In an air gripper, this piece carries the piston's force to two links that work the jaws. The datum is midway between the two link pins, with z up.
- Link pins: 5 x 18 mm dowels along y at x = ±8, removable. Link eyes are 10 mm wide, 4.7 mm in radius, and swing from level to 77 degrees downward.
- The cheeks beside it are 19.5 mm apart and must keep it from turning.
- At the lower end of travel a floor lies at z = -7; at the upper end a beam lies at z = 6.7.
- An M6 stop screw comes down the centre line to z = 4.7 at full travel. Set lower, it is struck with up to 3 kN (estimate).
- Below, it runs in a 12 mm bush and seal. A 2 mm washer and the piston seat at z = -47.3, centred in 8.5 mm holes and held by an M6 x 16 screw.
- Air force: 804 N up, 691 N down.
- 800 a year.

Rod and crosshead are one piece of 42CrMo4, turned from bar and then milled, so no joint between them carries the stop's blow. The shank and the stop face are induction-hardened. Hard chrome brings the ground 11.93 mm shank to 11.96 mm for the bush and seal.

The head is 26 x 19.3 mm, and its flats slide between the cheeks with 0.1 mm each side. A slot from each side, 10.2 mm wide, takes a link. The slots are hollowed to a 16 mm radius, which leaves a web 4.8 mm wide at its narrowest. That web flares to the full rod 6.6 mm below the pins, so the shank that enters the seal is whole. Its top, at z = 4.2, is the anvil for the stop screw, 0.5 mm clear at full travel.

Each pin seat has a shoulder at one end and a 4 mm hole behind it for a drift. The lower end has an 8.46 mm spigot, 5 mm long, to centre washer and piston, and an M6 thread 15 mm deep.

CAD program (CadQuery, mm):

```python
"""Piston rod. The origin lies between the crosshead's pins."""

import math
import cadquery as cq

M6 = (6, 1, 5, 6.4)
DRILL_POINT = 140
PILOT_PITCHES = 3  # a blind hole is drilled this many pitches deeper than its thread
LEAD = 0.3  # lead-in of holes and spigots
ROD_D = 12
RUN = 0.04  # play of a running or sliding fit
PLUG_TOP_Z = 12.5
PISTON_LAND = 1.5
PISTON_RIB = 1.2
PISTON_GROOVE_W = 3.5
MAGNET_H = 4
MAGNET_PLAY = 0.2  # for its glue, round the hub and under the washer, so that the screw clamps metal only
GUIDE_GROOVE_W = 3.6
WASHER_T = 2
BUMPER_T = 2
GUIDE_Z = PISTON_LAND + PISTON_GROOVE_W + PISTON_RIB
PISTON_RIM = GUIDE_Z + GUIDE_GROOVE_W + PISTON_RIB
HUB_H = MAGNET_H + MAGNET_PLAY
PISTON_H = PISTON_RIM + HUB_H
SPIGOT_D, SPIGOT_L, ROD_THREAD = 8.5, 5, 15
CHROME = 0.015  # the shank is ground under size by its hard chrome
ROD_LEAD, ROD_FILLET = 0.4, 1  # 30 degree lead-in through the wiper; blend under the crosshead
HEAD_D, HEAD_X, HEAD_Y, HEAD_TOP, HEAD_UNDER = 32, 26, 19.3, 5, 5.5
HEAD_PIN_X, HEAD_EDGE = 8, 0.5
WEB_X, WEB_Z, WEB_R = 2.4, 3.5, 16
ANVIL = 4.2  # the web's hardened top, which meets the stop screw
SHANK_D = ROD_D - RUN - 2 * CHROME
PIVOT_Z = 89
HEEL_Z = -10
FORK_W = 10.2
LINK_PIN_D = 5
PIN_STOP, DRIFT_D = 0.8, 4  # the shoulder that a link pin is pressed against, and the hole to drive it out by
CLOSED_Z = PIVOT_Z + HEEL_Z  # the links lie in line, and the piston meets the lower bumper
ROD_L = CLOSED_Z - HEAD_UNDER - WASHER_T - PISTON_H - BUMPER_T - PLUG_TOP_Z


def point_length(d):
    """Length of a drill's point."""
    return d / 2 / math.tan(math.radians(DRILL_POINT / 2))


def pilot_depth(thread, depth):
    """Depth of the tap drill's full diameter under a blind thread."""
    return depth + PILOT_PITCHES * thread[1]


def half_section(*points):
    """A closed outline of (radius, z) points, to be revolved about z."""
    return cq.Workplane("XZ").polyline(points).close()


def blind_hole(d, depth, drill, drill_depth, mouth):
    """A tapped or reamed hole down from z = 0: chamfer, full size, pilot and drill point."""
    return half_section(
        (0, 0), (mouth / 2, 0), (d / 2, (d - mouth) / 2), (d / 2, -depth), (drill / 2, -depth),
        (drill / 2, -drill_depth), (0, -drill_depth - point_length(drill)),
    ).revolve(360, (0, 0, 0), (0, 1, 0))


def tapped_hole(thread, depth):
    return blind_hole(thread[0], depth, thread[2], pilot_depth(thread, depth), thread[3])


def pin_seat(width):
    """A link pin's seat across a fork of this width: open toward +y, with a shoulder at its far end."""
    end, r = width / 2, LINK_PIN_D / 2
    return (
        cq.Workplane("XY")
        .polyline([(0, -end), (DRIFT_D / 2, -end), (DRIFT_D / 2, PIN_STOP - end), (r, PIN_STOP - end),
                   (r, end - LEAD), (r + LEAD, end), (0, end)])
        .close()
        .revolve(360, (0, 0, 0), (0, 1, 0))
    )


r, spigot, head = SHANK_D / 2, (SPIGOT_D - RUN) / 2, HEAD_D / 2
step = -HEAD_UNDER - ROD_L
end = step - SPIGOT_L
rod = (
    half_section(
        (0, end), (spigot - LEAD, end), (spigot, end + LEAD), (spigot, step), (r - ROD_LEAD, step),
        (r, step + ROD_LEAD * math.sqrt(3)), (r, -HEAD_UNDER), (head, -HEAD_UNDER), (head, HEAD_TOP), (0, HEAD_TOP))
    .revolve(360, (0, 0, 0), (0, 1, 0))
    .edges("%CIRCLE").edges(">>Z[-2]").edges(cq.selectors.RadiusNthSelector(0))
    .fillet(ROD_FILLET)
)

# four flats; two of them run between the cheeks and have a lead-in above and below
shank_zone = (
    cq.Workplane("XY", origin=(0, 0, end))
    .box(HEAD_X, ROD_D + 3 * ROD_FILLET, -end, centered=(True, True, False))
)
flats = (
    cq.Workplane("XY", origin=(0, 0, -HEAD_UNDER))
    .box(HEAD_X, HEAD_Y, HEAD_TOP + HEAD_UNDER, centered=(True, True, False))
    .edges("|X").chamfer(HEAD_EDGE)
    .union(shank_zone)
)
rod = rod.intersect(flats)

# a slot from each side for the links, and a way between them for the stop screw
slots = (
    cq.Workplane("XZ")
    .pushPoints([(side * (WEB_X + WEB_R), WEB_Z) for side in (-1, 1)])
    .circle(WEB_R)
    .extrude(FORK_W / 2, both=True)
)
way = (
    cq.Workplane("XY", origin=(0, 0, ANVIL))
    .box(HEAD_X, FORK_W, HEAD_TOP, centered=(True, True, False))
)
rod = rod.cut(slots.union(way))

for x in (-HEAD_PIN_X, HEAD_PIN_X):
    rod = rod.cut(pin_seat(HEAD_Y).translate((x, 0, 0)))

rod = rod.cut(tapped_hole(M6, ROD_THREAD).rotate((0, 0, 0), (1, 0, 0), 180).translate((0, 0, end)))

result = rod
```
